Please design the front closure of the power-end frame of a pivot-steered site machine. It joins the two frame sides and carries the ears of the steering pivot.

Datum: pivot axis, frame midline, frame underside.
- Frame sides: 6.35 mm thick, outer faces at y = ±308, ending at x = -225, 137 mm high.
- Two pivot ears are welded to a vertical face at x = -125, within y = ±72. A full-height centre plate meets the back of that face at y = 0.
- A sheet cover comes down outside, from height 115 up. Its corners run from (-171, ±309.5) to (-113, ±251).
- The steering cylinder crosses that face at height 78, its axis swinging between y = -128 and -198. Its tube is 42 mm across. Its gear case, 122 wide and 62 high, must go in from the front.

The pivot pushes fore and aft with up to 6 kN. Outdoor use, wet cement. 120 a year.

The band has to turn two corners and take weld on both faces, so I make it from one strip of 6.35 mm S235, laser-cut and bent. Four 45° bends with 8 mm inside radius replace four corner welds. The corners are cut off because a square one would stand through the sheet cover.

The ears push at the middle. Over the free width of 516 mm, 6 kN would bend a strip 137 mm high far past yield: 774 N m on 920 mm³ is 840 MPa. The centre plate behind the ears takes that push directly, so plate of the same thickness as the sides is enough.

The window is 132 by 66 mm, centred at y = -162. The gear case sets it, with 5 mm to spare at each side and 2 mm above and below. The swinging tube then clears the edges by about 8 mm or more. The window's inner edge stays 24 mm from the ears' welds.

The part in build123d (millimetres):

```python
"""Nose band. Here the pivot axis stands at x = 75, and the frame's underside lies at z = 300."""

import math
from functools import cache
from build123d import *

GA11 = 3.04
PLATE6 = 6.35
FRAME_LOW = 300
FRAME_Y, DECK_Z = 308, 440
FRAME_TOP = DECK_Z - GA11
SIDE_END_X = -150
NOSE_X = -50
NOSE_Y = 258
STEER_Z = 378


def outline(*corners):
    """A face through corners (x, y), or (x, y, radius) where one is rounded."""
    points, runs = [Vector(c[0], c[1]) for c in corners], []
    for k, (corner, p) in enumerate(zip(corners, points)):
        a, b = (points[k - 1] - p).normalized(), (points[(k + 1) % len(points)] - p).normalized()
        if len(corner) == 2:
            runs.append((p, None, p))
            continue
        half, r = math.radians(a.get_angle(b)) / 2, corner[2]
        runs.append((p + a * (r / math.tan(half)), p + (a + b).normalized() * (r / math.sin(half) - r), p + b * (r / math.tan(half))))
    edges = []
    for (start, middle, end), following in zip(runs, runs[1:] + runs[:1]):
        edges += [Edge.make_three_point_arc(start, middle, end)] if middle is not None else []
        edges += [Edge.make_line(end, following[0])] if (following[0] - end).length > 1e-6 else []
    face = Face(Wire(edges))
    return face if face.normal_at().Z > 0 else -face


def folded(points, thickness, radius):
    """The section of bent sheet: one face runs through the points, the metal lies to its left, radius is inside the bends."""
    points = [Vector(*p) for p in points]
    ways = [(b - a).normalized() for a, b in zip(points, points[1:])]
    face, back = [], []
    for p, a, b in zip(points, ways[:1] + ways, ways + ways[-1:]):
        q = p + Vector(-(a + b).Y, (a + b).X) * (thickness / (1 + a.dot(b)))
        turn = a.cross(b).Z
        radii = [(), ()] if abs(turn) < 1e-9 else [(radius + thickness,), (radius,)][::1 if turn > 0 else -1]
        face.append((p.X, p.Y, *radii[0]))
        back.append((q.X, q.Y, *radii[1]))
    return outline(*face, *back[::-1])


CUT = Mode.SUBTRACT


@cache
def make_nose_band():
    corner = NOSE_X - (FRAME_Y - NOSE_Y)
    with BuildPart() as band:
        plan = [(SIDE_END_X, -FRAME_Y), (corner, -FRAME_Y), (NOSE_X, -NOSE_Y), (NOSE_X, NOSE_Y), (corner, FRAME_Y), (SIDE_END_X, FRAME_Y)]
        extrude(Plane.XY.offset(FRAME_LOW) * folded(plan, PLATE6, 8), FRAME_TOP - FRAME_LOW)
        with BuildSketch(Plane.YZ.offset(NOSE_X)):
            with Locations((-162, STEER_Z)):  # the steering cylinder swings in this window
                RectangleRounded(132, 66, 8)
        extrude(amount=-PLATE6, mode=CUT)
    return band.part


result = make_nose_band()
```
